- Top cover of a power cabinet in a foundry. Dust and metal splashes fall on it, and none may drop straight into the fan opening below.
- That opening is 115 mm wide, in the middle of the cabinet's flat roof. The fan moves up to 200 m³/h, which has to pass under the cover with little resistance.
- Datum: the centre of the roof's top face.
- Four spacers with M5 threads stand on the roof, one toward the middle of each side, 388 mm from the centre. The cover rests on them, 40 mm above the roof.
- The cabinet is 800 × 800 mm in plan, with each corner cut off by 35 mm. The cover should be flush with it.
- The roof plate is set back 4 mm from that outline. The frame's upper edge is 2 mm below the roof's top face.
- Fingers must not get in from the sides.
- 60 a year.

The air has to leave sideways if nothing is to fall in, so the top is closed and the vents are in the rim.

The cap is one sheet of 2 mm DC01, cut by laser with its vents, folded down on all eight edges and powder coated. The folds also stiffen the wide top, which rests on only four spacers.

The rim is 43 mm deep. It hides the 40 mm gap and ends 1 mm above the frame, so the cap sits on its spacers and not on the paint. It passes outside the roof's edge with 2 mm to spare.

Each of the four long sides has 25 upright slots of 6 × 30 mm. Together they open 100 × 180 = 18,000 mm², against 10,400 mm² for the fan's hole, so the rim isn't the bottleneck. At 200 m³/h the air leaves at about 3 m/s. A finger doesn't fit through 6 mm.

Four 5.5 mm holes take the M5 screws from above.

The part in build123d (millimetres):

```python
"""Cabinet cap, drawn where it sits on the cabinet: x = 0 in the cabinet's middle, y = 0 on its front, z = 0 on the floor.

The brief's datum, the centre of the roof's top face, is at (0, 400, 1624).
"""

from math import acos, sin, tan
from build123d import *

CORNER_GAP = 0.2  # between the flanges of a folded pan
SHEET_T = 2
CAB_HALF = 400
CAB_DEEP = 800
CAB_CUT = 35
CAB_TOP = 1622
CAP_SPACER, CAP_SEAM, VENTS, VENT_PITCH, VENT = 40, 1, 25, 24.3, (6, 30)
CAP_TOP = CAB_TOP + CAP_SPACER + 2 * SHEET_T
PX = (1, 0, 0)
NX = (-1, 0, 0)
PY = (0, 1, 0)
NY = (0, -1, 0)
UP = (0, 0, 1)
SIDES = (-1, 1)
HERE = Location()
CUT = Mode.SUBTRACT


def seat(point, way=UP, x_way=None):
    """A place on a face, with z pointing out of it."""
    return Location(Plane(point, x_way or ((0, way[0], 0) if way[0] else (-way[1] if abs(way[1]) == 1 else 1, 0, 0)), way))


def raised(seats, height):
    return [s * Pos(0, 0, height) for s in seats]


def within(outer, inner):
    return [a * b for a in outer for b in inner]


def spread(count, pitch, middle=0):
    return [middle + (k - (count - 1) / 2) * pitch for k in range(count)]


def rounded(corners):
    """A face through corners (u, v), or (u, v, radius) where the corner is round."""
    points, stops, edges = [Vector(c[0], c[1]) for c in corners], [], []
    for k, (corner, p) in enumerate(zip(corners, points)):
        if len(corner) < 3 or not corner[2]:
            stops.append([p])
            continue
        back, on = (points[k - 1] - p).normalized(), (points[(k + 1) % len(points)] - p).normalized()
        half = acos(back.dot(on)) / 2
        leg = corner[2] / tan(half)
        stops.append([p + back * leg, p + (back + on).normalized() * corner[2] * (1 / sin(half) - 1), p + on * leg])
    for this, following in zip(stops, stops[1:] + stops[:1]):
        if len(this) == 3:
            edges.append(Edge.make_three_point_arc(*this))
        if (following[0] - this[-1]).length > 1e-6:
            edges.append(Edge.make_line(this[-1], following[0]))
    return Face(Wire(edges))


def rect(u0, u1, v0, v1, radius=0):
    return [(u0, v0, radius), (u1, v0, radius), (u1, v1, radius), (u0, v1, radius)]


def rounds(seats, diameter, start, end, mode=Mode.ADD):
    """Cylinders along z of each place."""
    with Locations(*raised(seats, (start + end) / 2)):
        Cylinder(diameter / 2, abs(end - start), mode=mode)


def drill(seats, diameter, depth, above=0):
    rounds(seats, diameter, above, -depth, CUT)


def pads(seats, corners, start, end, mode=Mode.ADD):
    """An outline extruded along z of each place."""
    solid = Solid.extrude(Pos(0, 0, start) * rounded(corners), (0, 0, end - start))
    add([s * solid for s in seats], mode=mode)


def pan(outline, thick, heights, at=HERE, relief=0):
    """A sheet with its outer face on z = 0 and a flange folded down from each edge of the anticlockwise outline that has a height."""
    points, zone = [Vector(c[0], c[1]) for c in outline], 2 * thick
    ways = [(b - a).normalized() for a, b in zip(points, points[1:] + points[:1])]

    def corner(k, inset):
        """Where the edges before and after corner k meet, when those with a flange are moved in."""
        k %= len(points)
        a, b = ways[k - 1], ways[k]
        return points[k] + (b * inset * bool(heights[k - 1]) - a * inset * bool(heights[k])) / a.cross(b).Z

    solids = [Solid.extrude(rounded([tuple(corner(k, zone))[:2] for k in range(len(points))]), (0, 0, -thick))]
    for k, (way, high) in enumerate(zip(ways, heights)):
        if high:
            across = Plane(points[k], (-way.Y, way.X, 0), way)
            bend = [(zone, 0), (0, 0, zone), (0, -zone), (thick, -zone), (thick, -thick, thick), (zone, -thick)]
            for section, inset, short in ((bend, zone, relief), (rect(0, thick, -high, -zone), thick + CORNER_GAP, 0)):
                start, end = ((corner(k + j, inset) - points[k]).dot(way) - SIDES[j] * short for j in (0, 1))
                solids.append(Solid.extrude(across.offset(start) * rounded(section), way * (end - start)))
    add([at * s for s in solids])


CLEAR = {3: 3.4, 4: 4.5, 5: 5.5, 6: 6.6, 8: 9, 10: 11, 12: 13.5, 16: 17.5}


def faces_of(half, deep):
    """Front, right, rear and left."""
    return [seat((0, 0, 0), NY), seat((half, deep / 2, 0), PX), seat((0, deep, 0), PY), seat((-half, deep / 2, 0), NX)]


CAB_FACES = CAB_FRONT, CAB_RIGHT, CAB_REAR, CAB_LEFT = faces_of(CAB_HALF, CAB_DEEP)
CAP_STUD = [seat((0, CAB_TOP, -12), PY)]
CAP_STUDS = within(CAB_FACES, CAP_STUD)


def centred(wide, high, radius=0):
    return rect(-wide / 2, wide / 2, -high / 2, high / 2, radius)


def footprint(half, deep, front, rear):
    """The plan of an enclosure with its front and rear corners cut off by so much."""
    corners = [(front - half, 0), (half - front, 0), (half, front), (half, deep - rear), (half - rear, deep), (rear - half, deep), (-half, deep - rear), (-half, front)]
    return list(dict.fromkeys(corners))


with BuildPart() as part:
    pan(footprint(CAB_HALF, CAB_DEEP, CAB_CUT, CAB_CUT), SHEET_T, [CAP_TOP - CAB_TOP - CAP_SEAM] * 8, Pos(0, 0, CAP_TOP), SHEET_T / 2)
    pads(within(CAB_FACES, [Pos(x, CAB_TOP + CAP_SPACER / 2 + CAP_SEAM, 0) for x in spread(VENTS, VENT_PITCH)]), centred(*VENT), -SHEET_T, 0, CUT)
    drill(CAP_STUDS, CLEAR[5], 0, CAP_TOP - CAB_TOP)

result = part.part
```
